Sealing a 14 mm honed bore ahead of a moving brake piston, this ring must hold DOT 3 or 4 fluid at 207 bar from -40 to +120 °C, yet let fluid pass from behind when the piston returns. Its heel stands on a flat steel washer, the datum, round an 8 mm nose, and a 10.5 mm flange closes the space 4.3 mm ahead; a 0.7 mm port in the bore wall, centred 4.8 mm ahead of the datum at rest, must then be open, and be shut off within 3 mm of the 16 mm stroke. We need 50,000 a year.

The seal must hold one way and yield the other, which a U-cup does. EPDM stands brake fluid and the cold, and is compression moulded.

Pressure enters the vee and spreads both lips. Free, the outer edge is 14.6 mm across for the 14 mm bore, and the inner one 7.6 mm for the 8 mm nose, so both seal before pressure builds. The heel is only 13.6 mm, which leaves 0.2 mm all round for returning fluid.

The cup is 4 mm long, so it can lift 0.3 mm off its washer and still end short of the port. Its sealing edge lies at 3.3 mm and passes the port's far side after 1.85 mm of travel. The lips' ends, where the mould parts, stand 0.1 mm clear of bore and nose, so flash there touches neither sealing face. About 1.9 mm of solid rubber remains under the rounded vee.

The part in FreeCAD (millimetres):

```python
"""Primary cup."""

import FreeCAD as App
import Part
from FreeCAD import Vector

FINE_BREAK = 0.2
BORE = 14
PRIMARY_D = 8
CUP_L, CUP_WEB, CUP_VEE = 4, 1.8, 1
CUP_D, CUP_GRIP = BORE + 0.6, 0.4  # over the outer sealing edge, and the inner one's grip on its seat
CUP_EDGE, CUP_RELIEF = 3.3, 0.1  # beyond the sealing edges the lips' ends stand clear of bore and seat
PRIMARY_HEEL = BORE - 0.4
PRIMARY_LIP = 0.6
seat = PRIMARY_D
heel = PRIMARY_HEEL
lip = PRIMARY_LIP
corner = FINE_BREAK

inner, outer = seat / 2 + CUP_RELIEF, BORE / 2 - CUP_RELIEF
vee = ((inner + outer) / 2, CUP_VEE)
profile = [
    Vector(x, 0, z)
    for x, z in [
        (seat / 2 + corner, 0), (heel / 2, 0), (heel / 2, CUP_WEB), (CUP_D / 2, CUP_EDGE), (outer, CUP_L), (outer - lip, CUP_L),
        vee, (inner + lip, CUP_L), (inner, CUP_L), ((seat - CUP_GRIP) / 2, CUP_EDGE), (seat / 2, CUP_WEB), (seat / 2, corner),
    ]
]
face = Part.Face(Part.makePolygon(profile + profile[:1]))
cup = face.revolve(Vector(0, 0, 0), Vector(0, 0, 1), 360)
root = [e for e in cup.Edges if all(abs(v.Z - CUP_VEE) < 1e-6 for v in e.Vertexes)]
cup = cup.makeFillet(lip / 2, root)

result = cup
Part.show(result)
```
